At the drive end of a linear axis, this housing holds the pulley shaft 39 mm beyond the beam's end and 74 above the beam's underside, against a belt pull of up to 2,350 N toward the beam. Under the beam it meets slot nuts for four M8 screws, 18 and 58 mm in from the end and ±21.5 across, and two 6 mm dowels at 10 (6.5 toward the front) and 66 (6.5 toward the rear); a 32 mm belt, 40 over its strands, leaves toward the beam from a pulley with 41 mm rims. Each side takes a bearing flange, 67.7 across and 6 thick with a 51.96 spigot and four M3 screws on a 60 mm circle, and a motor housing with four M6 on a 56 mm square, since customers choose the motor's side; 200 are needed a year.

I mill the head from solid 6061-T6, because 200 a year do not repay casting tools and the bores need machining anyway. It is 70 mm square round the shaft and 70 deep, with both sides alike so the motor fits either.

One 52 mm bore runs right through and centres both flanges, which keeps the bearings in line. A 68 mm recess, 6 deep, takes each flange's rim flush. A window 36 wide and 56.5 high lets the belt out.

The foot reaches 76 mm under the beam and is the only seat; the body stays 4 mm clear of the beam's end. At 2,350 N and 82 mm above the foot's middle, the 70 x 16 neck bends at 65 MPa and the section through the first two counterbores at no more than 104, well inside the alloy's strength. Counterbores 9 deep sink the M8 heads, and the underside slopes up at 45 degrees where no metal is needed.

CAD program (FreeCAD, mm):

```python
"""Head. The origin is the middle of the drive axis; x runs toward the beam, y to the rear, z up.

The beam's end lies at x = 39 and its underside at z = -74.
"""

import math
import FreeCAD as App
import Part
from FreeCAD import Vector

LEFT = Vector(-1, 0, 0)
FRONT = Vector(0, -1, 0)
REAR = Vector(0, 1, 0)
DOWN = Vector(0, 0, -1)
BOTH = (-1, 1)
LEAD = 0.3  # lead-in at the mouths of holes
EDGE = 0.5  # chamfer of outer edges
DOWEL_GRIP = 0.02
PITCH = {3: 0.5, 4: 0.7, 5: 0.8, 6: 1, 8: 1.25}  # ISO 261 coarse threads


def rectangle(u0, u1, v0, v1, r=0):
    return [(u0, v0, r), (u1, v0, r), (u1, v1, r), (u0, v1, r)]


FOOT_T = 16  # the beam lies on the head's foot
AXIS_UP = 74
AXIS_Z = FOOT_T + AXIS_UP
HEAD_HALF, HEAD_GAP = 35, 4
DRIVE_X = -HEAD_GAP - HEAD_HALF
BELT_W = 32
TRACK_HALF = BELT_W / 2 + 1
SLOT_SPACING = 43
FOOT_DOWELS = [(10, -6.5), (66, 6.5)]
FOOT_SCREWS = [(x, side * SLOT_SPACING / 2) for x in (18, 58) for side in BOTH]
FOOT_REACH, SLOPE_START = 76, 33
FOOT_END, FOOT_TOP = FOOT_REACH - DRIVE_X, FOOT_T - AXIS_Z
HEAD_OUTLINE = [(-HEAD_HALF, HEAD_HALF, 1), (-HEAD_HALF, -SLOPE_START, 1), (AXIS_Z - SLOPE_START - HEAD_HALF, -AXIS_Z, 1), (FOOT_END, -AXIS_Z, 1),
                (FOOT_END, FOOT_TOP, 1), (HEAD_HALF, FOOT_TOP, 0), (HEAD_HALF, HEAD_HALF, 1)]  # the underside slopes at 45 degrees
FLANGE_D, FLANGE_PCD, GEARBOX_SQUARE = 68, 60, 56
FLANGE_T, CHAMBER_D, WINDOW_DEPTH, FOOT_CBORE = 6, 52, 24, (14.5, 9)
WINDOW = rectangle(-TRACK_HALF - 1, TRACK_HALF + 1, -26, 30.5, 4.5)
FLANGE_SCREWS = [(FLANGE_PCD / 2 * math.cos(a), FLANGE_PCD / 2 * math.sin(a)) for a in map(math.radians, (45, 135, 225, 315))]


def outline(corners):
    """A face through the corners, given as (point, radius), with each corner rounded by its radius."""
    arcs = []
    for i, (point, radius) in enumerate(corners):
        if not radius:
            arcs.append((point, point, point))
            continue
        back = (corners[i - 1][0] - point).normalize()
        ahead = (corners[(i + 1) % len(corners)][0] - point).normalize()
        half = back.getAngle(ahead) / 2
        start = point + back * (radius / math.tan(half))
        middle = point + (back + ahead).normalize() * (radius / math.sin(half) - radius)
        end = point + ahead * (radius / math.tan(half))
        arcs.append((start, middle, end))
    edges = []
    for i, (start, middle, end) in enumerate(arcs):
        edges.append(Part.LineSegment(arcs[i - 1][2], start).toShape())
        if corners[i][1]:
            edges.append(Part.Arc(start, middle, end).toShape())
    return Part.Face(Part.Wire(edges))


def chamfered_mouth(mouth, way, d, lead):
    """The cone that chamfers the mouth of a bore."""
    return Part.makeCone(d / 2 + lead, d / 2, lead, mouth, way * -1)


def bore(mouth, way, d, depth, lead):
    """A flat-bottomed bore with a chamfered mouth, which looks toward way."""
    return [Part.makeCylinder(d / 2, depth, mouth, way * -1), chamfered_mouth(mouth, way, d, lead)]


def drill(way, mouths, d, depth, pitch=0, seat=()):
    """A set of equal holes, tapped if they have a pitch. The seat is a counterbore: diameter, depth."""
    holes = []
    for mouth in mouths:
        holes += bore(mouth, way, *(seat or (d, depth)), LEAD)
        if seat:
            holes.append(Part.makeCylinder(d / 2, depth, mouth, way * -1))
        if pitch:
            holes.append(Part.makeCylinder((d - pitch) / 2, depth + 1.6 * pitch, mouth, way * -1))
    return holes


head = outline([(Vector(x, -HEAD_HALF, z), r) for x, z, r in HEAD_OUTLINE]).extrude(REAR * (2 * HEAD_HALF))
head = head.makeChamfer(EDGE, [e for e in head.Edges if abs(abs(e.CenterOfMass.y) - HEAD_HALF) < 1e-4])

cuts = [Part.makeCylinder(CHAMBER_D / 2, 2 * HEAD_HALF, FRONT * HEAD_HALF, REAR)]
for way in (FRONT, REAR):
    cuts += bore(way * HEAD_HALF, way, FLANGE_D, FLANGE_T, LEAD)
    cuts.append(chamfered_mouth(way * (HEAD_HALF - FLANGE_T), way, CHAMBER_D, EDGE))
cuts.append(outline([(Vector(HEAD_HALF, y, z), r) for y, z, r in WINDOW]).extrude(LEFT * WINDOW_DEPTH))

for way in (FRONT, REAR):
    # gearbox screws
    cuts += drill(way, [Vector(i * GEARBOX_SQUARE / 2, way.y * HEAD_HALF, k * GEARBOX_SQUARE / 2) for i in BOTH for k in BOTH], 6, 12, PITCH[6])
    # flange screws
    cuts += drill(way, [Vector(x, way.y * (HEAD_HALF - FLANGE_T), z) for x, z in FLANGE_SCREWS], 3, 7, PITCH[3])
# foot screws
cuts += drill(DOWN, [Vector(x - DRIVE_X, y, -AXIS_Z) for x, y in FOOT_SCREWS], 9, FOOT_T, seat=FOOT_CBORE)
# foot dowels
cuts += drill(DOWN, [Vector(x - DRIVE_X, y, -AXIS_Z) for x, y in FOOT_DOWELS], 6 - DOWEL_GRIP, FOOT_T)

result = head.cut(cuts).removeSplitter()
Part.show(result)
```
